- Tyre of a small indoor robot car that steers by driving its two wheels at different speeds, often turning on the spot.
- Rim: seat 48 mm in diameter and 22.9 mm wide, between two flanges of 51.5 mm diameter and 1.5 mm thickness.
- Axle height: 34 mm above the floor.
- The chassis plate's edge comes within 2.6 mm of the rim's inner side.
- Load: 20 N at most on one wheel; 0.08 N m from a stalled motor.
- Floors: hard school floors and short carpet.
- Users fit it by hand, without glue or tools.
- Quantity: 8,000 a year.

Grip on smooth floors and a fit without glue both call for soft, stretchy rubber, so the tyre is pressed in natural rubber. Its beads are moulded to 46.2 mm. On the 48 mm seat they stay stretched by 4%, and going over the flange takes 11%, which hands can manage.

The axle height sets the diameter at 68 mm. The width is 26 mm, level with the rim's outer faces, so the gap to the chassis is kept. The inside is hollow and open between the beads, with about 3 mm of rubber round the crown, tread included, and 4 to 5 mm in the sides, so the tyre gives a little on rough floors.

The tread falls 1.2 mm from the middle to the edges. The centre rib therefore carries most of the load and scrubs less when the car turns on the spot. Grooves about 0.8 mm deep run round and across it. Four mould segments form the tread, and the tyre is stripped off its core.

The model, in FreeCAD:

```python
"""Tyre. A hollow shell about z = 0, whose beads sit between the rim's flanges."""

import math

import FreeCAD as App
import Part
from FreeCAD import Vector

ROOT_R = 0.5  # on the beads' outer corners, which sit in the same radius between the rim's seat and flanges
TYRE_D, TYRE_W, TYRE_WALL = 68, 26, 2.6
BEAD_GRIP = 1.8  # the beads are moulded this much under their seat
CROWN_DROP, SHOULDER_R = 1.2, 3
TREAD_BLOCKS, TREAD_DEPTH, TREAD_GAP = 28, 0.8, 1
TREAD_GROOVES = (2.2, 5, 8)  # to each side of the plain centre rib
SHOULDER_GAP = 1.5
RIM_D = 51.5
RIM_SEAT_D = 48
FLANGE_T = 1.5

ORIGIN, AXIS = Vector(0, 0, 0), Vector(0, 0, 1)


def crown(z):
    """The tyre's radius at z from its middle."""
    return TYRE_D / 2 - CROWN_DROP * (2 * z / TYRE_W) ** 2


def polygon(*points, y=0):
    """A face through (x, z) points, upright at y."""
    corners = [Vector(x, y, z) for x, z in points]
    return Part.Face(Part.makePolygon(corners + corners[:1]))


def arc(*points):
    """An arc through three (x, z) points."""
    return Part.Arc(*[Vector(x, 0, z) for x, z in points]).toShape()


def line(start, end):
    """A straight edge between two (x, z) points."""
    return Part.makeLine(Vector(start[0], 0, start[1]), Vector(end[0], 0, end[1]))


def tyre_hollow():
    """The air room inside the tyre, with the bore between its beads."""
    seat, bead = RIM_SEAT_D / 2, TYRE_W / 2 - FLANGE_T - TYRE_WALL
    section = polygon((0, -bead), (seat + 2, -bead), (TYRE_D / 2 - CROWN_DROP - TYRE_WALL + 0.4, 1.2 - bead), (TYRE_D / 2 - TYRE_WALL - 0.2, 0),
                      (TYRE_D / 2 - CROWN_DROP - TYRE_WALL + 0.4, bead - 1.2), (seat + 2, bead), (0, bead))
    return section.revolve(ORIGIN, AXIS, 360)


def cross_groove(start, end, gap):
    """Across the tread from z = start to end; one that reaches the side runs on round the shoulder."""
    floor = [(crown(z) - TREAD_DEPTH + 0.1, z) for z in (start, end)]
    shoulder = end == TYRE_W / 2
    if shoulder:
        floor[1:] = [(crown(end) - TREAD_DEPTH + 0.2, end - SHOULDER_R + 0.6), (crown(end) - SHOULDER_R, end + 0.1)]
    section = polygon(*floor[::-1], (TYRE_D / 2 + 1, start), (TYRE_D / 2 + 1, floor[-1][1]), y=-gap / 2)
    groove = section.extrude(Vector(0, gap, 0))
    if shoulder:
        bend = Vector(floor[1][0], 0, floor[1][1])
        groove = groove.makeFillet(SHOULDER_R, [e for e in groove.Edges if e.CenterOfMass.distanceToPoint(bend) < 0.01])
    return groove


half, step, seat = TYRE_W / 2, 360 / TREAD_BLOCKS, (RIM_SEAT_D - BEAD_GRIP) / 2
bead = half - FLANGE_T - 0.05

# the crown's arc, and the shoulders' arcs that run tangent from it into the sides
crown_r = (half ** 2 + CROWN_DROP ** 2) / (2 * CROWN_DROP)
crown_x = TYRE_D / 2 - crown_r
angle = math.asin((half - SHOULDER_R) / (crown_r - SHOULDER_R))
middle = (angle + math.pi / 2) / 2
shoulder_x = crown_x + (crown_r - SHOULDER_R) * math.cos(angle)
edge_x, edge_z = crown_x + crown_r * math.cos(angle), crown_r * math.sin(angle)
root = ROOT_R * (1 - math.sqrt(0.5))

# each side from the crown to the seat
upper, lower = [[
    arc((edge_x, side * edge_z),
        (shoulder_x + SHOULDER_R * math.cos(middle), side * (half - SHOULDER_R + SHOULDER_R * math.sin(middle))),
        (shoulder_x, side * half)),
    line((shoulder_x, side * half), (RIM_D / 2 + 0.2, side * half)),
    line((RIM_D / 2 + 0.2, side * half), (RIM_D / 2, side * bead)),
    line((RIM_D / 2, side * bead), (seat + ROOT_R, side * bead)),
    arc((seat + ROOT_R, side * bead), (seat + root, side * (bead - root)), (seat, side * (bead - ROOT_R))),
] for side in (1, -1)]
tread = arc((edge_x, -edge_z), (crown(0), 0), (edge_x, edge_z))
bore = line((seat, bead - ROOT_R), (seat, ROOT_R - bead))
section = Part.Face(Part.Wire([tread, *upper, bore, *lower[::-1]]))

grooves = []
for side in (-1, 1):
    for z in TREAD_GROOVES:
        low, high = side * z - TREAD_GAP / 2, side * z + TREAD_GAP / 2
        inner, outer = crown(z) - TREAD_DEPTH, crown(z) + TREAD_DEPTH
        grooves.append(polygon((inner, low), (outer, low), (outer, high), (inner, high)))
section = section.cut(grooves).Faces[0]

tyre = section.revolve(ORIGIN, AXIS, 360).cut(tyre_hollow())
for row, gap, turn in ((TREAD_GROOVES[::2], TREAD_GAP, 0), ((TREAD_GROOVES[2], half), SHOULDER_GAP, step / 3)):
    groove = cross_groove(*row, gap)  # those of the shoulders stand between those of the inner rows
    for side, cut in ((1, groove), (-1, groove.mirror(ORIGIN, AXIS))):
        tyre = tyre.cut([cut.rotated(ORIGIN, AXIS, side * step / 4 + turn + i * step) for i in range(TREAD_BLOCKS)])

result = tyre.removeSplitter()
Part.show(result)
```
